The moving plate of a guided air cylinder ties three rods together and carries the customer's tool. Heights are from the mounting surface, sideways positions from the middle.

- Guide rods: 16 mm round, 44 either side, 24 up. They must be located closely.
- Piston rod: 12 mm round, in the middle, 25 up, with flats 10 mm apart facing up and down at its end. It must not turn, but needs 0.2 mm of freedom to follow its bore.
- Each rod end has an M8 thread. The screws have heads 13 × 6 mm, take 20 N m and may not stand proud.
- Tool: M6 at 25 either side, 10 and 40 up, with 9 mm centring sleeves.

Loads: 4.4 kN along the stroke at stops, 8 N m of torque, 55 N m of bending at each guide rod. Room: 135 wide, 60 high, and clear of the mounting surface. 5,000 a year.

20 N m on an M8 screw clamps with about 12.5 kN. The piston rod's small end passes this on over some 37 mm², at 340 MPa, which would yield 6061 aluminium. So the plate is C45, milled from flat bar and zinc plated.

It is 118 × 52 × 12 mm and rides 1 mm above the mounting surface. With the 4.4 kN stop load spread to tool screws 50 mm apart, the middle bends with 4400 × 50 / 4 = 55 N m. Beside the 15 mm counterbore the section modulus is 37 × 12² / 6 = 888 mm³, giving 62 MPa. The 55 N m at a guide rod, beside an equal counterbore, gives about the same.

Pockets of 16.1 mm, 2 mm deep, locate the guide rods. A slot 10.4 mm wide and 3 mm deep holds the piston rod's flats; with the 8.4 mm screw hole it leaves the 0.2 mm of freedom. Counterbores 6.3 mm deep sink the screw heads.

The model, in FreeCAD:

```python
"""Yoke plate."""

import math
import FreeCAD as App
import Part
from FreeCAD import Vector

PISTON_Z = 25
GUIDE_X = 44
GUIDE_Z = 24
EDGE = 0.3  # broken edges and small lead-ins
MOUTH = 0.2  # on the seats for the centring sleeves
M6 = 6
M8_CLEAR = 8.4
HEIGHT = 54
CORNER = 1.5
SEAT_D, SEAT = 9, 2.1  # H7, for the 9 mm centring sleeves that the user lays in
YOKE_W, YOKE_H, YOKE_T = 118, 52, 12
TOOL_X, TOOL_Z = 25, (10, 40)  # M6 for the user's tool
HEAD_SINK_D, HEAD_SINK = 15, 6.3
HEAD_RELIEF = 0.4  # clears the fillet under the screw's head
GUIDE_POCKET_D, GUIDE_POCKET = 16.1, 2  # in its back, for the guide rods
KEY_L, KEY_W, KEY = 18, 10.4, 3  # this slot holds the piston rod by its flats, and lets it settle in line with the bore
YOKE_Z = HEIGHT / 2
GUIDES = [(side * GUIDE_X, GUIDE_Z) for side in (-1, 1)]
ROD_AXES = [GUIDES[0], (0, PISTON_Z), GUIDES[1]]
TOOL_HOLES = [(side * TOOL_X, z) for side in (-1, 1) for z in TOOL_Z]
DOWNWARD = App.Rotation(Vector(1, 0, 0), 180)


def hole_tool(*steps):
    """A stepped hole down from z = 0. Each step: diameter, depth from the face, chamfer at its mouth."""
    parts, top = [], 0
    for d, depth, mouth in steps:
        if mouth:
            parts.append(Part.makeCone(d / 2, d / 2 + mouth, mouth, Vector(0, 0, -top - mouth)))
        parts.append(Part.makeCylinder(d / 2, depth - top - mouth, Vector(0, 0, -depth)))
        top = depth
    return parts[0].multiFuse(parts[1:])


def on_yoke(places):
    """The product's x and z as x and y on the yoke plate, whose origin is the middle of its tool face."""
    return [(x, z - YOKE_Z) for x, z in places]


x, y = YOKE_W / 2, YOKE_H / 2
outline = Part.makePolygon([
    Vector(-x + CORNER, -y, 0),
    Vector(x - CORNER, -y, 0),
    Vector(x, -y + CORNER, 0),
    Vector(x, y - CORNER, 0),
    Vector(x - CORNER, y, 0),
    Vector(-x + CORNER, y, 0),
    Vector(-x, y - CORNER, 0),
    Vector(-x, -y + CORNER, 0),
    Vector(-x + CORNER, -y, 0),
])
yoke = Part.Face(outline).extrude(Vector(0, 0, -YOKE_T))
yoke = yoke.makeChamfer(EDGE, [e for e in yoke.Edges if e.BoundBox.ZLength < 0.001])

rod_hole = hole_tool((HEAD_SINK_D, HEAD_SINK, 0), (M8_CLEAR, YOKE_T, HEAD_RELIEF))
for x, y in on_yoke(ROD_AXES):
    yoke = yoke.cut(rod_hole.translated(Vector(x, y, 0)))

tool_hole = hole_tool((SEAT_D, SEAT, MOUTH), (M6, YOKE_T, 0))
for x, y in on_yoke(TOOL_HOLES):
    yoke = yoke.cut(tool_hole.translated(Vector(x, y, 0)))

guide_pocket = hole_tool((GUIDE_POCKET_D, GUIDE_POCKET, EDGE))
for x, y in on_yoke(GUIDES):
    place = App.Placement(Vector(x, y, -YOKE_T), DOWNWARD)
    yoke = yoke.cut(guide_pocket.transformed(place.toMatrix()))

x, r = (KEY_L - KEY_W) / 2, KEY_W / 2
slot = Part.Wire([
    Part.LineSegment(Vector(-x, -r, 0), Vector(x, -r, 0)).toShape(),
    Part.Arc(Vector(x, -r, 0), Vector(x + r, 0, 0), Vector(x, r, 0)).toShape(),
    Part.LineSegment(Vector(x, r, 0), Vector(-x, r, 0)).toShape(),
    Part.Arc(Vector(-x, r, 0), Vector(-x - r, 0, 0), Vector(-x, -r, 0)).toShape(),
])
key = Part.Face(slot).extrude(Vector(0, 0, KEY))
yoke = yoke.cut(key.translated(Vector(0, PISTON_Z - YOKE_Z, -YOKE_T)))
yoke = yoke.makeChamfer(EDGE, [
    e for e in yoke.Edges
    if abs(e.CenterOfMass.z + YOKE_T) < 0.001 and math.hypot(e.CenterOfMass.x, e.CenterOfMass.y) < KEY_L
])

result = yoke
Part.show(result)
```
